Each end of the open 30 mm wide toothed belts (HTD 5M, 5 mm pitch) that drive a take-out robot's axes needs a holder that grips the teeth and lets the belt be pulled tight, against a pull of up to 1.42 kN. Taking the tooth land as datum, the holder rests in one place on a beam 14 mm below it (on the upright arms nothing lies beneath it), and is drawn toward a wall, up to 10 mm away, whose two 6.6 mm holes lie 8 mm below the land and 10 mm either side of the belt's middle. A separate plate, 36 mm along the belt and 52 mm wide, presses on the belt's back through four M5 screws, 8 and 28 mm from the holder's wall end and 21.5 mm either side; 1200 holders are needed a year.

Six grooves hold six teeth, so each takes 1420 / 6 = 237 N. They are 3.2 mm wide and 2.2 mm deep at 5 mm pitch, a little more than the tooth, and run past the belt's edges so that the cutter's round ends stay outside it. I mill the block from 6061: light enough for the anchors that ride on a moving arm, and quick to cut.

The length of 36 mm and width of 52 mm follow the pressing plate, and the 14 mm thickness fills the height above the beam. Two M6 threads, 20 mm deep, face the wall; between them they see 1420 / 40 = 35 MPa of plain tension in the screws. They lie under the grooves with 2.8 mm of metal left between. That puts them 8.6 mm below the belt's cords, so on the arms, where the holder stands off the wall, the pull also bends each screw with 1420 × 8.6 / 2 = 6100 N mm. On an M6 thread's 12.7 mm³ this is 480 MPa, or 515 MPa in all. A class 12.9 screw bears that once, but its thread endures only about ±60 MPa, and the pull changes with every stroke: across an open gap, the screws could crack in time and let the arm drop. So I ask the arm's designer to leave off the two nuts that would lock the screws inside the gap, and to fill it with a metal packing 40 mm wide, 14 mm high and as thick as the gap, with 6.6 mm slots for the screws that open toward the belt's side; the screws are tightened on it to 10 N m. That clamps with about 8 kN each, where 4.0 kN each keeps the joint shut; slots open to the other side would need 7.2 kN. The holder's wall end is flat over its full height, to bear on the packing. The packing is a piece of its own and not in the model below; until it is in and the screws are tight, the robot must not run. The M5 threads go right through, 4 mm clear of the belt's edges; the wall outside them is only 2 mm thick, but the belt's pull does not pass through it.

The part in CadQuery (millimetres):

```python
"""Belt anchor."""

import cadquery as cq

PITCH = {3: 0.5, 4: 0.7, 5: 0.8, 6: 1, 8: 1.25, 10: 1.5, 12: 1.75, 16: 2}
TOOTH_PITCH = 5
GROOVE = 3.2
GROOVE_DEPTH = 2.2
WIDE_BELT = 30
ANCHOR_L = 36
ANCHOR_W = 52
ANCHOR_T = 14
ANCHOR_GROOVES = [7.5 + k * TOOTH_PITCH for k in range(6)]
ANCHOR_SCREWS = [(x, y) for x in (8, 28) for y in (-21.5, 21.5)]
TENSION_SPAN, TENSION_DEPTH = 10, 8  # two tension screws, this far under the belt; on the arms they clamp the holder on a packing


def tap(body, plane, points, screw, depth, blind=False):
    """Tapped holes at their major diameter; a blind one has its core hole two pitches deeper."""
    body = body.copyWorkplane(cq.Workplane(plane)).pushPoints(points).circle(screw / 2).cutBlind(depth)
    if blind:
        core = round(screw - PITCH[screw], 1)
        body = (
            body.copyWorkplane(cq.Workplane(plane))
            .pushPoints(points)
            .circle(core / 2)
            .cutBlind(depth + 2 * PITCH[screw])
        )
    return body


anchor = (
    cq.Workplane("XY", origin=(0, 0, -ANCHOR_T))
    .box(ANCHOR_L, ANCHOR_W, ANCHOR_T, centered=(False, True, False))
    .edges("|Z")
    .fillet(2)
    .copyWorkplane(cq.Workplane("XY"))
    .pushPoints([(x, 0) for x in ANCHOR_GROOVES])
    .slot2D(WIDE_BELT + GROOVE, GROOVE, 90)
    .cutBlind(-GROOVE_DEPTH)
)
anchor = tap(anchor, "XY", ANCHOR_SCREWS, 5, -ANCHOR_T)
anchor = tap(anchor, "YZ", [(y, -TENSION_DEPTH) for y in (-TENSION_SPAN, TENSION_SPAN)], 6, 20, blind=True)

result = anchor
```
